Two hub drives need a common body that hangs under a steering yoke and rocks on an uneven floor. It carries 4.6 kN, shared by both wheels, which together drive with up to 1.6 kN at the floor.

Datum: the middle of the wheel axis, which is 75 mm above the floor.
- Each drive's flange seats 32 mm to the side, with an 83.95 mm spigot and four M6 on a 74 square. Behind it, parts 83 in diameter reach in to 20 mm from the middle, parts 68 in diameter to 4 mm, and parts 38 in diameter to 1 mm.
- Two 20 mm rocking pins lie fore and aft, 50 above the axis. They reach from yoke cheeks, whose inner faces are 50 from the middle, to 27 from it. Their bushes are 23 outside and 20 long, with 1.5 mm flanges.
- The yoke's flat underside is 73 above the axis, and must stop the rocking at about 3 degrees. A 64 mm hole in its middle leaves room for the lid.
- Both drives' cables leave upward through a round lid, 58 in diameter and 4 thick, held by two M3 on a 51 circle.

300 a year; keep 20 mm off the floor.

One solid piece holds both drives in line, so this is a length of S355 flat bar, bored from both sides and from above. At 300 a year a casting would not repay its pattern.

It is 96 mm long, which leaves 2 mm to each cheek for the bush flange, and 64 wide between the drives' faces. A 74 mm bore runs through for the brakes. An 84 mm recess, 14 deep, takes each spigot and the wider parts behind it.

The 23 mm rocking bore is reamed in line from end to end. The bushes sit only in its outer 20 mm, where the main bore has curved away and at least 14 mm of steel lies beneath them. At rest each sees 2.3 kN on 20 x 20 mm, about 6 MPa. At full drive 1.6 kN acts at the floor, 125 mm below the pins; over the 76 mm between the bushes' middles that adds 2.6 kN to one of them. It then sees 4.9 kN, about 12 MPa, which is still light for a PTFE-lined steel bush.

A 44 mm well from the top takes the cables and stays 5 mm clear of the pins. The top is 71.3 above the axis, so its edge meets the yoke at about 3 degrees. The bottom clears the floor by 27 mm.

CAD program (FreeCAD, mm):

```python
"""Axle block."""

import FreeCAD as App
import Part
from FreeCAD import Vector
from math import cos, radians, sin

SIDES = (-1, 1)  # left, right
LEAD_IN = 0.5
PIVOT_D = 20
ROCK_Z = 50
AXLE_L, AXLE_W, AXLE_LOW, AXLE_TOP, AXLE_BOLTS, AXLE_BORE, WELL_D, SPIGOT_DEPTH = 96, 64, -48, 71.3, 74, 74, 44, 14
SHIELD_D = 84
SOCKET_PCD = 51
X, Y, Z = Vector(1, 0, 0), Vector(0, 1, 0), Vector(0, 0, 1)
PITCH = {2: 0.4, 3: 0.5, 4: 0.7, 5: 0.8, 6: 1, 8: 1.25, 10: 1.5, 12: 1.75}


def polar(r, angle):
    return r * cos(radians(angle)), r * sin(radians(angle))


def bolt_circle(pcd, count, start=0):
    return [polar(pcd / 2, start + k * 360 / count) for k in range(count)]


def grid(dx, dy, x=0, y=0):
    return [(x + i * dx / 2, y + j * dy / 2) for i in SIDES for j in SIDES]


def level(points, z, way=Z):
    """Places on a level face that looks along way."""
    return [(Vector(x, y, z), way) for x, y in points]


def holes(places, d, depth):
    """Holes that go in against each place's way."""
    return [Part.makeCylinder(d / 2, depth, point, way * -1) for point, way in places]


def lead_ins(places, d):
    """Cones that open the mouths of holes."""
    return [Part.makeCone(d / 2, d / 2 + LEAD_IN, LEAD_IN, point - way * LEAD_IN, way) for point, way in places]


def seats(places, d, depth):
    """Reamed holes with a lead-in at both ends."""
    far_ends = [(point - way * depth, way * -1) for point, way in places]
    return holes(places, d, depth) + lead_ins(places + far_ends, d)


def blind_threads(places, d, depth):
    """Tapped holes, drilled three pitches deeper than the thread."""
    pitch = PITCH[d]
    return holes(places, d, depth) + holes(places, d - pitch, depth + 3 * pitch)


faces = [(Vector(0, s * AXLE_W / 2, 0), Y * s) for s in SIDES]
block = Part.makeBox(AXLE_L, AXLE_W, AXLE_TOP - AXLE_LOW, Vector(-AXLE_L / 2, -AXLE_W / 2, AXLE_LOW))

cuts = holes(faces[:1], AXLE_BORE, AXLE_W)
cuts += holes(faces, SHIELD_D, SPIGOT_DEPTH)
cuts += lead_ins(faces, SHIELD_D)
cuts += holes(level([(0, 0)], AXLE_TOP), WELL_D, AXLE_TOP)  # cable well
cuts += seats([(Vector(AXLE_L / 2, 0, ROCK_Z), X)], PIVOT_D + 3, AXLE_L)
cuts += blind_threads([(point + Vector(x, 0, z), way) for point, way in faces for x, z in grid(AXLE_BOLTS, AXLE_BOLTS)], 6, 14)
cuts += blind_threads(level(bolt_circle(SOCKET_PCD, 2), AXLE_TOP), 3, 6)

for tool in cuts:
    block = block.cut(tool)

result = block.removeSplitter()
Part.show(result)
```
